This shaft carries a robot's flywheel and joins it to a gearmotor above. Heights are from the top of the upper of two 6000 bearings (10 mm bore, 8 mm wide, 8 mm apart). A circlip there reaches in to a radius of 10.2 mm and up to 1.2 mm. Below the bearings follow a sleeve to −45.6, an M10 nut, a flywheel with M10 thread from −54 to −62, and a second nut to −70.4; the nuts are tightened to 15 N m. The motor's 6 mm shaft ends at +8, with a flat 2.5 mm from its axis up to +20, and screw heads hang at +22. A key reaches in at +14 from two sides, 90° apart. The drive gives 3 N m in both directions, and a push at the rim tilts the flywheel with 6.75 N m. Five a year.

The weak place is the thread. The tilt bends its 8.16 mm core with 127 MPa and the nut's 7.5 kN adds 143, so I turn the shaft from C45, which yields above 300 MPa.

The head is 20 mm across and holds the motor's shaft in a 6 mm socket, 13 mm deep. Two M5 set screws at +14 lock it, one on the flat and one at 90° to it. The head would touch the bearing's outer parts, so a collar of 13.5 mm, 3 mm high, lifts it over the circlip and rests on the inner ring alone.

The journal is 10.005 mm, a light press, and only 24 mm long. Below it the shank drops to 9.98 mm and slides through both bearings, so just the last stretch needs pressing. The M10 thread covers the lower 32 mm. A 5 mm hexagon socket in the end lets a key hold the shaft while the nuts are tightened.

The model, in FreeCAD:

```python
"""Rotor shaft."""

import math
import FreeCAD as App
import Part
from FreeCAD import Vector

edge = 0.5
out_d = 6
coupler_drill = 5.8
bearing_w = 8
bearing_gap = 8
abutment_r = 0.2  # in the corners at the bearings' shoulders, where a 6000 allows 0.3 at most
head_d, head_len = 20, 17
collar_d, collar_len = 13.5, 3
journal_d, journal_len = 10.005, 2 * bearing_w + bearing_gap
shaft_len = 74
shaft_thread_d = 10
shaft_thread_len = 32
shank_d = 9.98  # shank and thread's crests slide through the bearings and lead the journal in
socket_len, socket_drill_len = 13, 14
shaft_screw_z, shaft_screw_mouth = 14, 6.4
hex_af, hex_len, hex_drill, hex_drill_len, hex_mouth = 5, 6, 5.1, 8, 6.2  # a key holds the shaft against its nut


def drum(d, z0, z1):
    """A cylinder along z."""
    return Part.makeCylinder(d / 2, z1 - z0, Vector(0, 0, z0))


def drill_point(d, z, way=-1):
    """The cone that a 140 degree drill leaves beyond the height z."""
    return Part.makeCone(d / 2, 0, d / 2 * math.tan(math.radians(20)), Vector(0, 0, z), Vector(0, 0, way))


def rims(shape, *places):
    """The circular edges about the z axis at the given (diameter, z)."""
    circles = [e.Curve for e in shape.Edges if isinstance(e.Curve, Part.Circle)]
    edges = [e for e in shape.Edges if isinstance(e.Curve, Part.Circle)]
    return [e for e, c in zip(edges, circles)
            if math.hypot(c.Center.x, c.Center.y) < 1e-4
            and any(abs(2 * c.Radius - d) < 1e-3 and abs(c.Center.z - z) < 1e-3 for d, z in places)]


top = collar_len + head_len
shaft = drum(head_d, collar_len, top).multiFuse([
    drum(collar_d, 0, collar_len),
    drum(journal_d, -journal_len, 0),  # k5, for the 6000 bearings
    drum(shank_d, shaft_thread_len - shaft_len, -journal_len),
    drum(shaft_thread_d, -shaft_len, shaft_thread_len - shaft_len),  # M10
]).removeSplitter()
shaft = shaft.makeFillet(abutment_r, rims(shaft, (journal_d, 0)))

shaft = shaft.cut(drum(out_d, top - socket_len, top))
shaft = shaft.cut(drum(coupler_drill, top - socket_drill_len, top))
shaft = shaft.cut(drill_point(coupler_drill, top - socket_drill_len))
shaft = shaft.makeChamfer(edge, rims(shaft, (head_d, collar_len), (head_d, top), (out_d, top)))
shaft = shaft.makeChamfer(1, rims(shaft, (shaft_thread_d, -shaft_len)))

screw_center = Vector(0, 0, shaft_screw_z)
for way in (Vector(1, 0, 0), Vector(0, 1, 0)):  # M5 for the screws on the motor's shaft
    shaft = shaft.cut(Part.makeCylinder(5 / 2, head_d, screw_center, way))
    mouth_start = screw_center + way * (head_d / 2 - shaft_screw_mouth / 2)
    shaft = shaft.cut(Part.makeCone(0, shaft_screw_mouth / 2, shaft_screw_mouth / 2, mouth_start, way))

shaft = shaft.cut(drum(hex_drill, -shaft_len, hex_drill_len - shaft_len))
shaft = shaft.cut(drill_point(hex_drill, hex_drill_len - shaft_len, 1))
# the seat of the lathe's centre, which also leads the key in
shaft = shaft.cut(Part.makeCone(hex_mouth / 2, 0, hex_mouth / 2 / math.tan(math.radians(30)), Vector(0, 0, -shaft_len)))

hex_r = hex_af / 2 / math.cos(math.radians(30))
corners = [Vector(hex_r * math.cos(math.radians(60 * i)), hex_r * math.sin(math.radians(60 * i)), -shaft_len)
           for i in range(6)]
hexagon = Part.Face(Part.makePolygon(corners + corners[:1]))
shaft = shaft.cut(hexagon.extrude(Vector(0, 0, hex_len)))

result = shaft.removeSplitter()
Part.show(result)
```
